This arm carries one front motor of a small quadcopter and is clamped between two flat plates 5 mm apart. Datum: the motor's axis, with x outward along the arm and y to its left.

- Motor: up to 35 mm across, four M3 screws on a 16 or 19 mm circle at 45° to the arm; its shaft end, 5 mm across, stands out below.
- The plates' lugs end at x -82 and are 14 mm wide. M3 bolts pass at (-90, 0) and (-112.2, 11.9).
- A fixed M3 screw stands at (-113.6, -5.6). With both bolts out, the arm must slide straight outward past it.
- The root may reach no further in than x -120.
- Load: 18 N along the motor's axis in flight, 100 N in a knock. The tip meets branches before the motor does.
- Motor wires lie along it.
- One shape must serve port and starboard. 6,000 a year.

A 100 N knock on the tip, 27 mm beyond the motor's axis, puts 100 × 117 = 11,700 N mm on the section at the lug bolt. At 14 mm wide, less the 3.2 mm hole, and 5 mm thick, the modulus is 45 mm³ and the stress 260 MPa. 7075-T6 yields at about 500 MPa.

The arm is routed from 5 mm plate with the grain along the shank, then tumbled to spare the wires, and anodised. It is flat and alike on both faces, so turning it over makes the other side's arm.

The root is a fork. One prong has a closed bolt hole; the other has a slot 3.4 mm wide, open inward, which lets the arm leave the fixed screw. Outside the clamp the shank narrows to 11 mm.

Four slots cover both motor circles, and a 6 mm hole clears the shaft. A guard reaches 27 mm beyond the motor's axis, about 10 mm past the motor. Inside corners have radii of at least 1.3 mm, for a 2.5 mm cutter.

The model, in FreeCAD:

```python
"""Front arm."""

import math
import FreeCAD as App
import Part
from FreeCAD import Vector

M3 = 3
M3_CLEAR = 3.2
ARM_T = 5
EDGE = 0.3  # the corners at the slot's mouth have twice this radius
STACK = 30.5  # flight controller standard: 30.5 x 30.5, M3
FRONT_STACK = (STACK / 2, STACK / 2)
FRONT_POST = (10, 32)
FRONT_MOTOR, FRONT_SWEEP, FRONT_FREE = (118.5, 63), 22, 82  # motor axis, angle from +x, length from that axis to the lug
SHANK_W = 11
LUG_W = 14
LUG_BEVEL = 3.5
LUG_BOLT_BACK = 8
WAIST_X = 15.5
WAIST_Y = 9.3
FRONT_HIP_X = 23.5
ROOT_FRONT_Y = 37.5
ROOT_SLOT_W, ROOT_SLOT_L = 3.4, 3.3  # an open slot lets each root slide past its stack screw
FRONT_FORK = [(10.5, 18.7, 1.5), (21.5, 20, 3), (31, 24, 2), (29, 29.5, 2), (19, 25.5, 5), (11, 26.5, 5), (6.5, 29.5, 3), (6.5, ROOT_FRONT_Y, 2)]
ROOT_TOE_X, ROOT_CROOK_X = 11, 16.5
PAD_CORNERS = [(-13.5, SHANK_W / 2, 3), (-7.3, 11.2, 3), (14.8, 13, 6), (28.5, 2.8, 3), (24, -3.6, 5),
               (13.2, -2.3, 1.5), (11.7, -8.5, 4), (6.5, -12, 4), (-7.7, -11.5, 3), (-13.5, -SHANK_W / 2, 5)]
GUARD_EYE = [(15.3, 0.8, 1.3), (25.5, -0.4, 1.3), (16, 8, 1.3)]
MOTOR_BORE, MOTOR_CIRCLES = 6, (16, 19)  # motor base standard: four M3 on a circle of 16 or 19


def along(origin, angle, u, v=0):
    """The point u along a direction and v to its left."""
    c, s = math.cos(math.radians(angle)), math.sin(math.radians(angle))
    return origin[0] + u * c - v * s, origin[1] + u * s + v * c


def on_arm(motor, sweep, points):
    """Points or corners of the plan, measured from a motor's axis along its arm."""
    return [(*along((0, 0), -sweep, x - motor[0], y - motor[1]), *radius) for x, y, *radius in points]


def edge_at_x(motor, sweep, v, x):
    """Where the line v to the left of an arm's axis crosses x."""
    x0, y0 = along(motor, sweep, 0, v)
    return x, y0 + (x - x0) * math.tan(math.radians(sweep))


def rounded(corners):
    """The face within corners (x, y, radius)."""
    points = [Vector(x, y, 0) for x, y, _ in corners]
    arcs = []
    for i, (*_, r) in enumerate(corners):
        p = points[i]
        back = (points[i - 1] - p).normalize()
        ahead = (points[(i + 1) % len(points)] - p).normalize()
        half = back.getAngle(ahead) / 2
        reach = r / math.tan(half)
        middle = p + (back + ahead).normalize() * (r / math.sin(half) - r)
        arcs.append((p + back * reach, middle, p + ahead * reach))
    edges = []
    for i, (start, middle, end) in enumerate(arcs):
        edges.append(Part.LineSegment(arcs[i - 1][2], start).toShape())
        edges.append(Part.Arc(start, middle, end).toShape())
    return Part.Face(Part.Wire(edges))


def limb(free, guard):
    """Corners of an arm outside the clamp, from its front edge round to its rear edge; guard 1 leans forward, -1 back."""
    shoulder = [(-free - LUG_BEVEL, LUG_W / 2, 2), (-free - LUG_BEVEL + (LUG_W - SHANK_W) / 2, SHANK_W / 2, 2)]
    corners = shoulder + PAD_CORNERS + [(u, -v, r) for u, v, r in reversed(shoulder)]
    return [(u, guard * v, r) for u, v, r in corners][::guard]


def root_slot(stack, sweep):
    """Corners of the slot round a stack screw, from its rear flank to its front flank."""
    half = ROOT_SLOT_W / 2
    flank = [(half, half, M3 / 2), (-ROOT_SLOT_L, half, 2 * EDGE)]
    return [(*along(stack, sweep, u, v), r) for u, v, r in [(u, -v, r) for u, v, r in reversed(flank)] + flank]


FRONT_LUG_BOLT = along(FRONT_MOTOR, FRONT_SWEEP, -FRONT_FREE - LUG_BOLT_BACK)
FRONT_ROOT = [(ROOT_TOE_X, ROOT_FRONT_Y, 3), (*edge_at_x(FRONT_MOTOR, FRONT_SWEEP, LUG_W / 2, ROOT_CROOK_X), 4)]
FRONT_HIP = (*edge_at_x(FRONT_MOTOR, FRONT_SWEEP, -LUG_W / 2, FRONT_HIP_X), 4)


def motor_slot(inner, outer):
    """The face of a screw slot along +x, between two radii from the motor's axis."""
    r = M3_CLEAR / 2
    return Part.Face(Part.Wire([
        Part.LineSegment(Vector(inner, -r, 0), Vector(outer, -r, 0)).toShape(),
        Part.Arc(Vector(outer, -r, 0), Vector(outer + r, 0, 0), Vector(outer, r, 0)).toShape(),
        Part.LineSegment(Vector(outer, r, 0), Vector(inner, r, 0)).toShape(),
        Part.Arc(Vector(inner, r, 0), Vector(inner - r, 0, 0), Vector(inner, -r, 0)).toShape(),
    ]))


def arm(outline, bolts, guard):
    """Flat and alike on both faces: turned over, a starboard arm is the port one. Tumbling breaks its edges."""
    inner, outer = (d / 2 for d in MOTOR_CIRCLES)
    up = Vector(0, 0, ARM_T)
    piece = rounded(outline).extrude(up)
    slot = motor_slot(inner, outer).extrude(up)
    holes = [Part.makeCylinder(MOTOR_BORE / 2, ARM_T)]
    holes += [slot.rotated(Vector(0, 0, 0), Vector(0, 0, 1), 45 + 90 * i) for i in range(4)]
    holes.append(rounded([(u, guard * v, r) for u, v, r in GUARD_EYE]).extrude(up))
    holes += [Part.makeCylinder(M3_CLEAR / 2, ARM_T, Vector(x, y, 0)) for x, y in bolts]
    return piece.cut(holes)


heel = [(WAIST_X, WAIST_Y, 1.2)] + root_slot(FRONT_STACK, FRONT_SWEEP) + FRONT_FORK
root, bolts = (on_arm(FRONT_MOTOR, FRONT_SWEEP, points) for points in ([FRONT_HIP] + heel + FRONT_ROOT, [FRONT_LUG_BOLT, FRONT_POST]))

result = arm(limb(FRONT_FREE, 1) + root, bolts, 1)
Part.show(result)
```
